Two identical pieces, one turned by 180°, are welded together into the hollow column of a press-mounted robot, which makes 300 pieces a year. From the column's axis, end webs 20 mm thick are welded on at x = ±175 along y = 0, the one at x = -175 only from 100 mm above the foot plate upward; the foot plate below and the top plate 329 mm above it each have an opening of 270 (x) by 70 (y) that the walls must surround, and heads of M16 screws stand on the foot at x = -170, 0 and 170, y = ±80. The column carries about 4 kN m in the xz plane and 1.3 kN m in the yz plane, and any bending shows at a tool more than a metre away.

Splitting the column on y = 0 makes each half a plain channel with two folds, and both halves share one blank. Each is 350 mm wide with 60 mm legs and 329 mm long, cut by laser from 8 mm S235 and folded to a 10 mm inside radius.

The webs fix the 350 mm. Across it, 120 mm in all clears the plates' openings and leaves 20 mm from the wall to the bolts' axes, enough for head and washer.

The closed box, with its rounded corners, has section moduli of about 572,000 and 307,000 mm³, so the two moments give 7.0 + 4.2 = 11 MPa. Strength is no issue; the wall is there for stiffness and sound welds. The two seams fall on the middle of the narrow sides, where the end webs are welded over them; only the lowest 100 mm of the seam at x = -175 stays uncovered.

CAD program (CadQuery, mm):

```python
"""Column half."""

import cadquery as cq

GRIND = 0.5
FOOT_T = 20 - GRIND
COLUMN_L, COLUMN_W, COLUMN_T, COLUMN_R = 350, 120, 8, 10
TOP_Z = (348.5, 363)
CORNER_R = 2

y = -COLUMN_W / 2
height = TOP_Z[0] - FOOT_T

hollow = (
    cq.Workplane("XY", origin=(0, y + COLUMN_T, 0))
    .box(COLUMN_L - 2 * COLUMN_T, COLUMN_W / 2 - COLUMN_T, height, centered=(True, False, False))
    .edges("|Z and <Y")
    .fillet(COLUMN_R)
)

half = (
    cq.Workplane("XY", origin=(0, y, 0))
    .box(COLUMN_L, COLUMN_W / 2, height, centered=(True, False, False))
    .edges("|Z and <Y")
    .fillet(COLUMN_R + COLUMN_T)
    .cut(hollow)
    # free corners of the two flanges
    .edges("|X and >Y")
    .fillet(CORNER_R)
)

result = half
```
